This see-through body section of a micro hobby servo carries gears above and motor and potentiometer below; 2,000,000 a year. From the output axis on the top face (y toward the lead, z up), it holds a gear pin with a 1.3 mm knurled foot, 2.2 mm long, at y -5.9; a motor at y -11.45, 12 mm long, 10 mm across, 8 mm over flats facing ±y, with a 3.9 mm bush; and a potentiometer 9.2 mm wide, with hooks at x ±3.8 and 1.16 mm pegs at ±(2.4, 3.7). The first gear's wheel, 9.5 mm across and gated from below at radius 2.3, turns on the pin from z 0.4 to 1.1. The second gear, on the 1.46 mm output stem, recessed 3.6 mm wide up to z 1.8, presses down with 30 N; 1 mm screws pass at (-4.7, -15.4) and (4.7, 4.7), the top cover's 1.16 mm peg enters at (-4.65, 4.59) and its 0.95 mm guide peg at (4.7, -15.4), the bottom cover starts at z -10.8, with 1.16 mm pegs at (4.7, -15.4) and (-4.7, 4.7), a label 17.6 mm long and 0.05 mm thick goes on each long side, and the body passes a 12.2 x 23.0 mm cut-out.

One moulding has to place every axis, so the deck and the walls below it are a single piece of transparent ABS, injection moulded with 0.5° of draft. The deck is 1.05 mm thick, with a pad 0.2 mm thicker around the stem's 1.5 mm bore to bear the 30 N push. A boss above the deck carries the second gear and funnels the stem into its bore.

The pin's foot presses into a blind 1.22 mm hole, which bites 0.04 mm a side. The motor's bush sits in a 3.92 mm pilot, and two crush ribs push the motor's flat against a partition 1.1 mm thick. Side windows take the potentiometer's hooks, and ribs pinch its housing so that it cannot rock.

The corner holes are cored from both ends, which keeps the core pins short. The top cover's 1.16 mm peg enters a slot of 1.2 x 1.45 mm that points at the gear pin, and its guide peg has 0.25 mm of play in a 1.2 mm hole, so a difference in shrinkage binds neither. At its foot the body measures 12.19 x 22.89 mm. That leaves only 0.01 mm across the 12.2 mm cut-out, so the width's tolerance must run downward only, +0/-0.1 mm.

The model, in FreeCAD:

```python
"""Middle case. The origin is on the output axis, 16 mm below the top face from which the brief measures."""

import FreeCAD as App
import Part
from FreeCAD import Vector
from math import radians, tan

DRAFT = 0.5
SLOPE = tan(radians(DRAFT))
WALL = 1.05
WIDTH, LENGTH = 12, 22.7
CORNER_R, EDGE_R = 0.5, 0.3
MID_Y = (WIDTH - LENGTH) / 2
SEAM_Z = 5.2
DECK_Z = 16
UNDER_DECK_Z = DECK_Z - WALL
LEAD_IN = 0.3
EDGE_BREAK = 0.15
END_PLAY = 0.1
SEAT_PLAY = 0.1
RUNNING_PLAY = 0.04
PILOT_PLAY = 0.02
CRUSH = 0.04  # how far a rib or knurl bites in, a side
CORNER_INSET, COLUMN_R, CORNER_HOLE_D = 1.3, 1.5, 1.2
CORNER_X, CORNER_Y = WIDTH / 2 - CORNER_INSET, LENGTH / 2 - CORNER_INSET
SCREW_AT = [(side * CORNER_X, MID_Y + side * CORNER_Y) for side in (-1, 1)]
PEG_AT = [(-x, y) for x, y in SCREW_AT]
CORNER_PIN_L = (DECK_Z - SEAM_Z) / 2
MOTOR_TO_PIN, PIN_TO_OUTPUT = 5.55, 5.9  # under the standard 5.7 and 6, so that the wheels clear the walls
PIN_Y = -PIN_TO_OUTPUT
MOTOR_Y = PIN_Y - MOTOR_TO_PIN
WHEEL_T, WHEEL_GAP, DECK_GAP = [0.7, 1.4, 1.9, 3.6], 0.2, 0.4
WHEEL_Z = [DECK_Z + DECK_GAP + k * WHEEL_GAP + sum(WHEEL_T[:k]) for k in range(4)]
GATE_RELIEF_D = 6
GATE_RELIEF_DEPTH = 0.1
STEM_BORE = 1.5
PIN_L = 12.2
PIN_Z = 13.8
PIN_FOOT_D = 1.3
PIN_BOSS_D, PIN_BOSS_FOOT_Z = 3, 13
STEM_BOSS_D, STEM_BOSS_ANGLE = 3.4, 240  # the boss is open toward the first gear
STEM_PAD_D, STEM_PAD_H = 7, 0.2  # under the deck, against the push on a horn
SPIGOT_ROOM_H = 0.5
PEG_SLOT_L = 1.45
PEG_SLOT_DEPTH = 1.4
PEG_SLOT_WAY = (Vector(0, PIN_Y, 0) - Vector(*PEG_AT[1], 0)).normalize()
CLOCKING_PEG_AT = Vector(*PEG_AT[1], 0) + PEG_SLOT_WAY * ((PEG_SLOT_L - CORNER_HOLE_D) / 2)
MOTOR_D = 10
MOTOR_FLATS = 8
BUSH_D = 3.9
PARTITION_T, PARTITION_H = 1.1, 5.5
MOTOR_RIB_R = 0.4
MOTOR_RIB_PITCH = 3.4
POT_W = 9.2
HOOK_X = 3.8
WINDOW_W, GUIDE_W, GUIDE_H, GUIDE_RAMP = 4.2, 1, 6, 1
WINDOW_X = HOOK_X - SEAT_PLAY / 2
POT_PEG_AT = [(side * 2.4, side * 3.7) for side in (-1, 1)]
LABEL_BED_L, LABEL_BED_DEPTH = 18, 0.08  # sunk, so that the body passes a 12.2 cut-out


def plan(z, inset=0.0, length=LENGTH):
    """Width and length of the case's outline at height z, or those of a room inset from it."""
    grow = (DECK_Z - z) * SLOPE - inset
    return WIDTH + 2 * grow, length + 2 * grow


def outline(z):
    """The case's outline at height z, with its rounded corners."""
    width, length = plan(z)
    r = CORNER_R - (z - SEAM_Z) * SLOPE
    x, y = width / 2 - r, length / 2 - r
    centres = [(x, y), (-x, y), (-x, -y), (x, -y)]
    arcs = [
        Part.makeCircle(r, Vector(cx, MID_Y + cy, z), Vector(0, 0, 1), 90 * k, 90 * (k + 1))
        for k, (cx, cy) in enumerate(centres)
    ]
    edges = []
    for k, arc in enumerate(arcs):
        following = arcs[(k + 1) % 4]
        edges += [arc, Part.makeLine(arc.Vertexes[-1].Point, following.Vertexes[0].Point)]
    return Part.Wire(edges)


def block(width, length, height, x, y, z):
    """A box that stands on height z, centred on x, y."""
    return Part.makeBox(width, length, height, Vector(x - width / 2, y - length / 2, z))


def drafted_block(size, height, x, y, z, way=1):
    """A block that narrows from its base at height z, upward if way is 1, downward if -1."""
    half_w, half_l = size[0] / 2, size[1] / 2
    draw = height * SLOPE
    wedge = Part.makeWedge(
        -half_w, 0, -half_l, draw - half_l, draw - half_w,
        half_w, height, half_l, half_l - draw, half_w - draw,
    )
    wedge.rotate(Vector(0, 0, 0), Vector(1, 0, 0), 90 * way)
    wedge.translate(Vector(x, y, z))
    return wedge


def drafted_round(r, height, x, y, z, way=1):
    """A round boss, column or bore that narrows from radius r at height z, upward if way is 1, downward if -1."""
    return Part.makeCone(r, r - height * SLOPE, height, Vector(x, y, z), Vector(0, 0, way))


def mouth(d, y, z, way=1):
    """Lead-in of a hole of diameter d that opens at height z, upward if way is 1, downward if -1."""
    return Part.makeCone(
        d / 2 - EDGE_BREAK, d / 2 + EDGE_BREAK, 2 * EDGE_BREAK,
        Vector(0, y, z - way * 2 * EDGE_BREAK), Vector(0, 0, way),
    )


def label_beds():
    """What is taken off both long sides for the labels, from the lower seam upward. The beds run out, so that the mould draws."""
    height = DECK_Z - SEAM_Z
    beds = block(2 * WIDTH, LABEL_BED_L, height, 0, MID_Y, SEAM_Z)
    return beds.cut(drafted_block(plan(SEAM_Z, LABEL_BED_DEPTH), height, 0, MID_Y, SEAM_Z))


def lower_room_plan(z):
    """The long walls keep their thickness behind the label beds."""
    return plan(z, WALL + LABEL_BED_DEPTH, LENGTH + 2 * LABEL_BED_DEPTH)


def lower_room():
    """A room below the deck, with columns at the lead's end and the motor's cradle at the other. It opens downward."""
    height = UNDER_DECK_Z - SEAM_Z
    cradle = drafted_round((MOTOR_D + RUNNING_PLAY) / 2 + height * SLOPE, height, 0, MOTOR_Y, SEAM_Z)
    cradle = cradle.common(drafted_block(plan(SEAM_Z, length=LENGTH - 2 * WALL), height, 0, MID_Y, SEAM_Z))
    room = drafted_block(lower_room_plan(SEAM_Z), height, 0, MID_Y, SEAM_Z)
    room = room.makeFillet(EDGE_R, [e for e in room.Edges if e.BoundBox.ZMin > UNDER_DECK_Z - 0.01])
    room = room.cut(block(WIDTH, 2 * MOTOR_D, height, 0, MOTOR_Y - MOTOR_D, SEAM_Z))
    room = room.fuse(cradle).removeSplitter()
    return room.cut([drafted_round(COLUMN_R, height, x, y, UNDER_DECK_Z, -1) for x, y in (SCREW_AT[1], PEG_AT[1])])


def peg_slot():
    """The slot for the cover's clocking peg, from the deck downward."""
    r = CORNER_HOLE_D / 2
    centre = CLOCKING_PEG_AT + Vector(0, 0, DECK_Z)
    reach = PEG_SLOT_WAY * ((PEG_SLOT_L - CORNER_HOLE_D) / 2)
    tip = PEG_SLOT_WAY * (PEG_SLOT_L / 2)
    side = Vector(-PEG_SLOT_WAY.y, PEG_SLOT_WAY.x, 0) * r
    a, b = centre - reach - side, centre + reach - side
    c, d = centre + reach + side, centre - reach + side
    wire = Part.Wire([
        Part.makeLine(a, b),
        Part.Arc(b, centre + tip, c).toShape(),
        Part.makeLine(c, d),
        Part.Arc(d, centre - tip, a).toShape(),
    ])
    return Part.Face(wire).extrude(Vector(0, 0, -PEG_SLOT_DEPTH))


def middle_case_skin():
    """The outside of the middle case: box, label beds, the deck's two bosses and its side windows."""
    boss_h = WHEEL_Z[1] + SPIGOT_ROOM_H - END_PLAY - DECK_Z
    skin = Part.makeLoft([outline(SEAM_Z), outline(DECK_Z)], True, True)
    skin = skin.cut(label_beds())
    # The boss carries the second gear, centres it until the stem is in, and funnels the stem into its bearing in the deck
    boss = Part.makeCylinder(STEM_BOSS_D / 2, boss_h, Vector(0, 0, DECK_Z), Vector(0, 0, 1), STEM_BOSS_ANGLE)
    boss.rotate(Vector(0, 0, 0), Vector(0, 0, 1), 90 - STEM_BOSS_ANGLE / 2)
    boss = boss.cut(Part.makeCone(STEM_BORE / 2, STEM_BORE / 2 + LEAD_IN, boss_h, Vector(0, 0, DECK_Z)))
    skin = skin.fuse(boss)
    # The first gear's boss stands in the relief for its gates
    foot = Vector(0, PIN_Y, DECK_Z - GATE_RELIEF_DEPTH)
    skin = skin.cut(Part.makeCylinder(GATE_RELIEF_D / 2, GATE_RELIEF_DEPTH, foot))
    skin = skin.fuse(Part.makeCylinder(PIN_BOSS_D / 2, GATE_RELIEF_DEPTH + DECK_GAP - END_PLAY, foot))
    skin = skin.removeSplitter()
    skin = skin.cut([
        block(WIDTH - 2 * WINDOW_X, WINDOW_W, WALL, side * WIDTH / 2, 0, UNDER_DECK_Z) for side in (-1, 1)
    ])
    # The corner holes are cored from both ends
    skin = skin.cut([drafted_round(CORNER_HOLE_D / 2, CORNER_PIN_L, x, y, DECK_Z, -1) for x, y in SCREW_AT + PEG_AT])
    # The hole for the cover's clocking peg starts as a slot
    skin = skin.cut(peg_slot())
    # Blind seat for the gear pin's knurled foot
    skin = skin.cut(Part.makeCylinder(PIN_FOOT_D / 2 - CRUSH, PIN_L, Vector(0, PIN_Y, PIN_Z)))
    return skin.cut(mouth(PIN_FOOT_D - 2 * CRUSH, PIN_Y, WHEEL_Z[0] - END_PLAY))


def middle_case_room():
    """The room for motor and potentiometer, with the corner columns, partition, pin boss and stem pad left standing."""
    # Under the windows the ceiling has no fillet, so that the hooks can spring out
    hook_way = drafted_block(lower_room_plan(SEAM_Z), UNDER_DECK_Z - SEAM_Z, 0, MID_Y, SEAM_Z)
    hook_way = hook_way.common(block(WIDTH, WINDOW_W, DECK_Z, 0, 0, 0))
    room = lower_room().fuse(hook_way).removeSplitter()
    partition_y = MOTOR_Y + (MOTOR_FLATS + PARTITION_T) / 2
    room = room.cut(drafted_block((WIDTH, PARTITION_T), PARTITION_H, 0, partition_y, UNDER_DECK_Z, -1))
    # Two crush ribs press the motor's flat against the partition
    rib_y = MOTOR_Y - MOTOR_FLATS / 2 - MOTOR_RIB_R + CRUSH
    room = room.cut([
        drafted_round(MOTOR_RIB_R, PARTITION_H, side * MOTOR_RIB_PITCH / 2, rib_y, UNDER_DECK_Z, -1)
        for side in (-1, 1)
    ])
    # On each side two ribs guide the potentiometer, and pinch it so that it cannot rock
    guide_size = (WIDTH - POT_W + 2 * CRUSH, GUIDE_W)
    room = room.cut([
        drafted_block(guide_size, GUIDE_H, i * WIDTH / 2, j * (WINDOW_W + GUIDE_W) / 2, UNDER_DECK_Z, -1)
        for i in (-1, 1)
        for j in (-1, 1)
    ])
    # The ribs start with a ramp
    entry_x, pinch_x, entry_z = POT_W / 2 + LEAD_IN, POT_W / 2 - CRUSH, UNDER_DECK_Z - GUIDE_H
    ramp_y = WINDOW_W / 2 + GUIDE_W
    ramp = Part.makePolygon([
        Vector(-entry_x, -ramp_y, entry_z),
        Vector(entry_x, -ramp_y, entry_z),
        Vector(pinch_x, -ramp_y, entry_z + GUIDE_RAMP),
        Vector(-pinch_x, -ramp_y, entry_z + GUIDE_RAMP),
        Vector(-entry_x, -ramp_y, entry_z),
    ])
    room = room.fuse(Part.Face(ramp).extrude(Vector(0, 2 * ramp_y, 0))).removeSplitter()
    room = room.cut(Part.makeCylinder(PIN_BOSS_D / 2, UNDER_DECK_Z - PIN_BOSS_FOOT_Z, Vector(0, PIN_Y, PIN_BOSS_FOOT_Z)))
    return room.cut(Part.makeCone(
        STEM_PAD_D / 2, STEM_PAD_D / 2 - STEM_PAD_H, STEM_PAD_H, Vector(0, 0, UNDER_DECK_Z), Vector(0, 0, -1)
    ))


case = middle_case_skin().cut(middle_case_room())
case = case.cut([drafted_round(CORNER_HOLE_D / 2, CORNER_PIN_L, x, y, SEAM_Z) for x, y in SCREW_AT + PEG_AT])
# Pilots for the motor's bush and the potentiometer's pegs, and the stem's lower bearing
case = case.cut(Part.makeCylinder((BUSH_D + PILOT_PLAY) / 2, WALL, Vector(0, MOTOR_Y, UNDER_DECK_Z)))
case = case.cut(mouth(BUSH_D + PILOT_PLAY, MOTOR_Y, UNDER_DECK_Z, -1))
case = case.cut([Part.makeCylinder(CORNER_HOLE_D / 2, WALL, Vector(x, y, UNDER_DECK_Z)) for x, y in POT_PEG_AT])
case = case.cut(Part.makeCylinder(STEM_BORE / 2, WALL + STEM_PAD_H, Vector(0, 0, DECK_Z), Vector(0, 0, -1)))

result = case.removeSplitter()
Part.show(result)
```
